A 45 g indoor toy quadcopter flies on four propellers. This one turns clockwise seen from above, and each aircraft has two, so 200,000 a year. Datum: rotor axis, z from the floor, mm.

- Lift: 0.11 N to hover at about 10,200 rpm, and 0.17 N or more at 13,000 rpm.
- It must fit a post that rises from a gear: 2.9 across at z 27.2, where a 0.3 round joins it to the gear, tapering slightly to its end at z 35. Two flats, 2.3 apart at that end, slope in from z 32.1 and are fully formed from z 32.4 up. The post's end has a small moulding mark, 0.9 from the axis, midway between the flats.
- A 1.2 screw, 4 long with a 2.3 head, goes into the post from above.
- Torque up to 4.6 mN m when something blocks it.
- Stay within 35 of the axis, above z 31 beyond the hub, and below z 40.
- Children's fingers and furniture will hit it.

Polypropylene survives knocks that would snap a stiffer blade, and moulding gives the twist at no extra cost. Two blades span 66 mm, close to the room allowed, since a larger disc needs less power for the same lift. The blades are widest, 9.6 mm in plan, at 8.3 mm from the axis and narrow toward swept, rounded tips. Their angle falls from 22° there to about 19° at the tip.

Sections are 0.9 mm thick in the middle and 0.6 mm at the edges. A knife edge would not fill in the mould, and would be worse for fingers.

The hub is a sleeve over the post, 0.04 mm clear all round, with matching flats that carry the torque. It seats on the post's end, where a shallow slot clears the moulding mark. The screw's head sinks into a 2.7 mm counterbore, below the hub's top at z 37.7. The lift estimate is still to be tested.

CAD program (build123d, mm):

```python
"""Propeller CW."""

from functools import cache
from math import hypot, radians, tan
from build123d import *

WHEEL_TOP = 27.2
POST_D, POST_FLATS, POST_TOP, POST_ROOT_R, GATE_RELIEF = 2.9, 2.3, 35, 0.3, (1.1, 0.5)
SHAFT_TOP = 31.8
RUNNING_PLAY = 0.04
CLEAR_D = 1.4
COUNTERBORE_D = 2.7
DRAFT = 1
GAP = 0.1
PROP_R, PROP_CORNER_R, CAMBER = 33, 8.3, 0.05
BLADE_THICK, BLADE_EDGE = 0.9, 0.6  # blunter than a knife edge so that the blade fills
BLADE = [
    (0, 2.8, 35, -2.8, 35),
    (PROP_CORNER_R / 3, 3, 35.4, -2.9, 34.4),
    (PROP_CORNER_R * 2 / 3, 3, 35.7, -4.5, 33.2),
    (PROP_CORNER_R, 3, 35.8, -6.6, 31.9),
    (PROP_R + 1, 3, 36.4, -2.4, 34.6),
]
TIP_SWEEP, TIP_ROUNDS = 1.4, (3.8, 1.7)
HUB_R, HUB_CAP_R, HUB_CROWN_R, HUB_WAIST, HUB_TOP = 2.15, 2.4, 2, 36.2, 37.7
HUB_SEAT = 36.3  # under the screw's head
UP = (Align.CENTER, Align.CENTER, Align.MIN)
SLOPE = tan(radians(DRAFT))


def level(z):
    return Plane.XY.offset(z)


def outline(points, plane=Plane.XY):
    return Face(Wire.make_polygon([plane.from_local_coords(tuple(p)[:2]) for p in points]))


def near(shapes, points, reach):
    return [s for s in shapes if any(hypot(s.center().X - p[0], s.center().Y - p[1]) < reach for p in map(tuple, points))]


def turned(*points):
    """A solid of revolution about z from (radius, height) points."""
    with BuildPart() as solid:
        revolve(outline(points, Plane.XZ), Axis.Z)
    return solid.part


def peg(d, root, tip, draft=DRAFT):
    """A boss or core pin, d across at the height root, drafted toward tip."""
    return turned((0, root), (d / 2, root), (d / 2 - abs(tip - root) * tan(radians(draft)), tip), (0, tip))


def pad(x0, x1, y0, y1, root, tip, draft=DRAFT):
    """A rib or pocket of these sizes at the height root, drafted toward tip."""
    lean = abs(tip - root) * tan(radians(draft))
    with BuildPart() as solid:
        loft([outline([(x0 + k, y0 + k), (x1 - k, y0 + k), (x1 - k, y1 - k), (x0 + k, y1 - k)], level(z)) for k, z in ((0, root), (lean, tip))], ruled=True)
    return solid.part


def post(play=0):
    """The gear's post, round below and with two flats above, or with play its socket in the propeller."""
    x, low = POST_FLATS / 2 + play, SHAFT_TOP + 5 * play
    with BuildPart() as stalk:
        add(peg(POST_D + 2 * play, WHEEL_TOP, POST_TOP, 0.55))
        for side in (1, -1):
            flat = [(x + 0.5, low), (x + 0.03, low + 0.6), (x, POST_TOP + GAP), (x + 0.5, POST_TOP + GAP)]
            extrude(outline([(side * u, z) for u, z in flat], Plane.XZ), POST_D, both=True, mode=Mode.SUBTRACT)
    return stalk.part


def blade_edges(radius):
    """Leading and trailing edge of the anticlockwise blade at a station; negative radii are the other blade."""
    _, y0, z0, y1, z1 = next(row for row in BLADE if row[0] == abs(radius))
    return (Vector(radius, y0, z0), Vector(radius, y1, z1)) if radius >= 0 else (Vector(radius, -y1, z1), Vector(radius, -y0, z0))


def camber_point(radius):
    a, b = blade_edges(radius)
    return (a + b) / 2 + Vector(0, 0, CAMBER * (a - b).length * min(0.4 + 0.6 * abs(radius) / PROP_CORNER_R, 1))


def blade_section(radius):
    (a, b), middle = blade_edges(radius), camber_point(radius)
    edge, thick = Vector(0, 0, BLADE_EDGE / 2), Vector(0, 0, BLADE_THICK / 2 * (a - b).length / (a.Y - b.Y))
    return Face(Wire([Edge.make_three_point_arc(a + edge, middle + thick, b + edge), Edge.make_line(b + edge, b - edge),
                      Edge.make_three_point_arc(b - edge, middle - thick, a - edge), Edge.make_line(a - edge, a + edge)]))


ROOT_STATIONS = [-row[0] for row in BLADE[-2:0:-1]] + [row[0] for row in BLADE[:-1]]
OUTER_STATIONS = [[way * row[0] for row in BLADE[-2:]] for way in (1, -1)]


@cache
def make_propeller_ccw():
    with BuildSketch() as tip:  # swept and rounded tips
        lead, trail = BLADE[-1][1] + 0.1, BLADE[-1][3] - 0.2
        corners = [(PROP_R - TIP_SWEEP, lead), (PROP_R + 0.4, trail)]
        Polygon((0, -12), (PROP_R - 8, -12), (PROP_R - 8, trail - 1.45), corners[1], corners[0], (0, lead), align=None)
        for corner, r in zip(corners, TIP_ROUNDS):
            fillet(near(tip.vertices(), [corner], 0.1), r)
        add(tip.sketch.rotate(Axis.Z, 180))
    with BuildPart() as prop:
        loft([blade_section(r) for r in ROOT_STATIONS])
        for stations in OUTER_STATIONS:
            loft([blade_section(r) for r in stations], ruled=True)
        extrude(tip.sketch, HUB_TOP + 1, dir=(0, 0, 1), mode=Mode.INTERSECT)
        blade, bottom = BLADE[0][2], WHEEL_TOP + POST_ROOT_R
        with BuildSketch(Plane.XZ):
            with BuildLine():
                Polyline((HUB_CROWN_R, HUB_TOP), (0, HUB_TOP), (0, bottom), (HUB_R - 0.02, bottom), (HUB_R + 0.06, blade), (HUB_CAP_R, blade), (HUB_CAP_R - 0.02, HUB_WAIST))
                TangentArc((HUB_CAP_R - 0.02, HUB_WAIST), (HUB_CROWN_R, HUB_TOP), tangent=(-SLOPE, 1))
            make_face()
        revolve(axis=Axis.Z)
        add(post(RUNNING_PLAY), mode=Mode.SUBTRACT)
        half, reach = GATE_RELIEF[0] / 2, POST_D / 2 - GAP  # the hub seats on the post's end, clear of its gate
        add(pad(-half, half, -reach, reach, POST_TOP - GAP, POST_TOP + GATE_RELIEF[1]), mode=Mode.SUBTRACT)
        add(peg(COUNTERBORE_D, HUB_TOP + 0.1, HUB_SEAT), mode=Mode.SUBTRACT)
        Cylinder(CLEAR_D / 2, HUB_TOP, align=UP, mode=Mode.SUBTRACT)
    return prop.part


@cache
def make_propeller_cw():
    with BuildPart() as prop:
        add(make_propeller_ccw())
        mirror(about=Plane.XZ, mode=Mode.REPLACE)
    return prop.part


result = make_propeller_cw()
```
